A winch contactor needs a seat inside the right side body of a floating robot, just above a wheel arch. It weighs 0.75 kg, is 88 × 76 mm and 56 high, and has two ears with M5 holes 106 mm apart, lengthwise. Its plugs stick out 8 mm on the inboard and outboard sides.

Datum: the middle of the contactor's underside. The arch is 3 mm plate that rises outboard at 52 degrees. It has four 6.6 mm holes. On its wet face they lie 107 and 193 mm forward; one row is 115 mm outboard and 37 up, the other 145 outboard and 75 up.

Nobody can reach behind your part once it is in place. It enters through an opening 400 × 285 mm in the hull's side wall. Damp air, bumps of 3 g. 50 a year.

Because no hand reaches behind it, the part must bring its own threads. I make it from 3 mm S235, thick enough for rivet nuts: four 9 mm holes for M6 toward the arch, two 7 mm holes for M5 under the contactor. The M6 screws then go in through the arch from its wet face, each with an O-ring under its head to keep the water out, and the M5 screws from above.

It is one laser-cut blank with a single bend. A level floor, about 141 mm wide, carries the contactor and reaches 15 mm beyond its inboard plug. From its outboard edge a flange rises at 52 degrees and lies flat against the arch, up to 14 mm above the upper screws.

The arch's holes lie well forward of the contactor, so the part is 281 mm long and spans both. It still passes the opening. At 3 g the contactor weighs 22 N; 80 mm from the bend that is a few megapascals, so no ribs are needed. Powder coat keeps off the damp.

The model, in OpenSCAD:

```openscad
// Right front shelf, drawn where it stands in the robot.
//
// The origin is on the ground midway between the wheels; x points aft, y to the right and z up.
// The middle of the contactor's underside, the brief's datum, lies at (-460, 586, 765).

$fn = 96;
eps = 0.01;

RIVET_NUT_5 = 7;  // the hole for each thread
RIVET_NUT_6 = 9;
SKIN_T = 3;
SIDE_Y = 770;
ARCH_Z = 670;
ARCH_Y = 598;
FRONT_ARCH_Z = 890;

radius = SKIN_T;  // inside the bend
bend_steps = 24;

// the screws' x and z
xs = [-653, -567];
zs = [802, 840];

unit = [-460, 586, 765];
unit_pitch = 106;

slope = atan2(FRONT_ARCH_Z - ARCH_Z, SIDE_Y - ARCH_Y);
x0 = xs[0] - 18;
x1 = max(xs[1] + 18, unit.x + 70);
low = unit.z - SKIN_T;
high = zs[1] + 14;
lean = SKIN_T / sin(slope);

// The y of the lengthwise slope at height z.
function slope_y(z) = ARCH_Y + (z - ARCH_Z) / tan(slope);

function arc(centre, r, from, to) =
    [for (i = [0 : bend_steps])
        let (a = from + (to - from) * i / bend_steps)
        centre + r * [cos(a), sin(a)]];

// Sheet metal section in y and z, from its outer line.
module folded() {
    outer = radius + SKIN_T;
    centre = [slope_y(low) - lean - outer * tan(slope / 2), low + outer];
    end = [slope_y(high) - lean, high];

    polygon(concat(
        [[525, low]],
        arc(centre, outer, -90, slope - 90),
        [end, end + SKIN_T * [-sin(slope), cos(slope)]],
        arc(centre, radius, slope - 90, -90),
        [[525, low + SKIN_T]]
    ));
}

module shelf_screws() {
    for (x = xs, z = zs)
        translate([x, slope_y(z), z])
            rotate([slope, 0, 0])
                cylinder(d = RIVET_NUT_6, h = 8);
}

module unit_holes() {
    for (side = [-1, 1])
        translate(unit + [side * unit_pitch / 2, 0, -SKIN_T - eps])
            cylinder(d = RIVET_NUT_5, h = SKIN_T + 2 * eps);
}

difference() {
    translate([x0, 0, 0])
        rotate([90, 0, 90])
            linear_extrude(x1 - x0)
                folded();
    shelf_screws();
    unit_holes();
}
```
